- Seals a small switch plate against the side wall of a robot's base, against dust and coolant mist (IP54).
- Plate: aluminium, 42 x 76 x 4 mm, corner radius 6, lying in a machined recess 0.4 mm larger all round.
- Datum: the plate's centre, x along the short side. Six M3 screws at x ±16, y -33, 0 and 33.
- The wall behind has two 29 mm openings at (0, 17) and (0, -17), through which the switches pass. The seal must stay out of them.
- Both faces are flat and stiff. The plate comes off for repairs.
- Needed: 150 a year.

Two stiff, flat metal faces with six screws can squeeze solid rubber, so this is 1 mm NBR sheet cut by laser. It is meant to be pressed to 0.8 mm.

The outline follows the plate, 0.4 mm inside its edge, as a strip 4.6 mm wide. Its inner edge lies at x ±16 and y ±33, which leaves 1.5 mm to the 29 mm openings.

The screws stand on that same inner edge, so in a plain strip each hole would be open to the inside. An eye of 4.5 mm radius surrounds every 3.4 mm hole instead and keeps 2.8 mm of rubber on the inner side. The eyes point into the space beside the openings and touch neither.

The middle stays open for the switches.

CAD program (FreeCAD, mm):

```python
"""Switch gasket."""

import math
import FreeCAD as App
import Part
from FreeCAD import Vector

SEAM = 0.4
GASKET_SHEET = 1
GASKET_WIDE = 5
CLEAR = {2: 2.4, 3: 3.4, 4: 4.5, 5: 5.5, 6: 6.6, 8: 9}


def outline(circles, inset=0.0):
    """The face inside a band laid anticlockwise round circles (x, y, r)."""
    round_ = [(Vector(x, y, 0), r - inset) for x, y, r in circles]
    pairs = list(zip(round_, round_[1:] + round_[:1]))
    turns = [math.atan2((b - a).y, (b - a).x) - math.acos((ra - rb) / (b - a).Length) for (a, ra), (b, rb) in pairs]
    edges = []
    for ((a, ra), (b, rb)), turn, then in zip(pairs, turns, turns[1:] + turns[:1]):
        middle = turn + (then - turn) % (2 * math.pi) / 2
        out, mid, end = [Vector(math.cos(t), math.sin(t), 0) for t in (turn, middle, then)]
        edges.append(Part.LineSegment(a + out * ra, b + out * rb).toShape())
        edges.append(Part.Arc(b + out * rb, b + mid * rb, b + end * rb).toShape())
    return Part.Face(Part.Wire(edges))


def rounded(xs, ys, r):
    """The corner circles of a rectangle."""
    (x0, x1), (y0, y1) = sorted(xs), sorted(ys)
    return [(x1 - r, y0 + r, r), (x1 - r, y1 - r, r), (x0 + r, y1 - r, r), (x0 + r, y0 + r, r)]


def centred(wide, high, r):
    return rounded((-wide / 2, wide / 2), (-high / 2, high / 2), r)


SWITCH_PLATE = centred(42, 76, 6)
SWITCH_SCREWS = [(x, y) for x in (-16, 16) for y in (-33, 0, 33)]
rim = SWITCH_PLATE
spots = SWITCH_SCREWS
thread = 3

eye, hole = thread + 1.5, CLEAR[thread]
up = Vector(0, 0, GASKET_SHEET)

# The opening stops short of an eye round each screw
opening = outline(rim, GASKET_WIDE).extrude(up)
edge = outline(rim).OuterWire
for x, y in spots:
    root = edge.distToShape(Part.Vertex(x, y, 0))[1][0][0]
    opening = opening.cut(outline([(x, y, eye), (root.x, root.y, eye + 1)]).extrude(up))

seal = outline(rim, SEAM).extrude(up).cut(opening)
for x, y in spots:
    seal = seal.cut(Part.makeCylinder(hole / 2, GASKET_SHEET, Vector(x, y, 0)))

result = seal.removeSplitter()
Part.show(result)
```
